The robot's lookout camera pans on a hollow-shaft motor. Please design the housing that holds this motor and stands on the rack's post.

Datum: the pan axis and the motor's mounting face, up positive. The motor body is 43.95 mm across and 44 mm long, with four M3 threads on a 32 mm circle in its lower face. Wires come up through its 12 mm bore. They need a free space at least 38 mm wide and 70 mm high below the motor, where they lie coiled and take up 170° of turn each way.

A clamp on the post presses against the rear, 24.5 mm from the axis, with M5 screws at -30 and -14 mm. A cap closes the bottom at -92 mm: spigot 38.9 mm across, 11 mm long, M3 threads 6 mm up on both sides. A rubber buffer, 20 x 34 mm, is glued to the front at +26 mm.

Take a 100 N knock on the buffer. Outdoors, 100 a year.

Motor, wire coil and cap share one axis, so it is a turned tube in 6061-T6, 136 mm long.

From above, a 44 mm bore takes the whole motor down to a 5 mm web, which the M3 screws pass from below. A 24 mm hole in the web lets the wires through. Below, a 39 mm bore leaves 76 mm between cap and web for the coil.

Clamp and buffer need flat faces, so two flats are milled 24.5 mm from the axis along the full length. The tube is 51 mm outside, but 54 mm round the motor. There the flat becomes 22.7 mm wide, enough for the 20 mm buffer, and 2.5 mm of wall remains beside the motor.

At the clamp the flat leaves a 5 mm wall, which holds the M5 threads. The knock acts 48 mm above the middle of the screws: 4.8 N m over their 16 mm spacing, or 300 N at each, in opposite directions. Half of the knock itself adds to this at the upper screw and takes from it at the lower one. A screw can't take push, so the clamp's face does: if it bears only at the upper screw, it takes 350 N there, and the lower screw is pulled with 250 N.

CAD program (CadQuery, mm):

```python
"""Pan housing. z counts from the ground, so the motor's mounting face lies at z = 376; x points to the rear."""

import cadquery as cq

MAST_Z = (284, 420)
MAST_D = 51
MAST_FLAT = 24.5
MAST_SEAM = 300
MAST_SCREW_Z = (346, 362)
PAN_SEAT = 376
MAST_BORE = 39
PAN_PCD = 32
CLEAR = {3: 3.4, 4: 4.5, 5: 5.5, 6: 6.6, 8: 9}

low, top = MAST_Z
bore, mast = MAST_BORE / 2, MAST_D / 2

grooves = [c for z in (395, 408) for c in ((27, z), (26, z), (26, z + 2), (27, z + 2))]
seam = [(mast, MAST_SEAM), (mast - 0.5, MAST_SEAM), (mast - 0.5, MAST_SEAM + 1), (mast, MAST_SEAM + 1)]
profile = [
    (bore, low + 0.5), (bore + 0.5, low),
    (mast - 0.5, low), (mast, low + 0.5),
    *seam,
    (mast, 385), (26, 385), (27, 386),
    *grooves,
    (27, top - 0.5), (26.5, top),
    (22.5, top), (22, top - 0.5),
    (22, PAN_SEAT), (12, PAN_SEAT),
    (12, PAN_SEAT - 5), (bore, PAN_SEAT - 5),
]
body = cq.Workplane("XZ").polyline(profile).close().revolve(360, (0, 0), (0, 1))

flats = cq.Workplane("XY", origin=(0, 0, low)).rect(2 * MAST_FLAT, 60).extrude(top - low)
mast_screws = (
    cq.Workplane("YZ", origin=(MAST_FLAT, 0, 0))
    .pushPoints([(0, z) for z in MAST_SCREW_Z])
    .circle(5 / 2)
    .extrude(-6)
)
pan_screws = (
    cq.Workplane("XY", origin=(0, 0, PAN_SEAT))
    .polarArray(PAN_PCD / 2, 45, 360, 4)
    .circle(CLEAR[3] / 2)
    .extrude(-5)
)
cross_hole = cq.Workplane("XZ", origin=(0, 0, low + 6)).circle(CLEAR[3] / 2).extrude(30, both=True)

result = body.intersect(flats).cut(mast_screws).cut(pan_screws).cut(cross_hole)
```
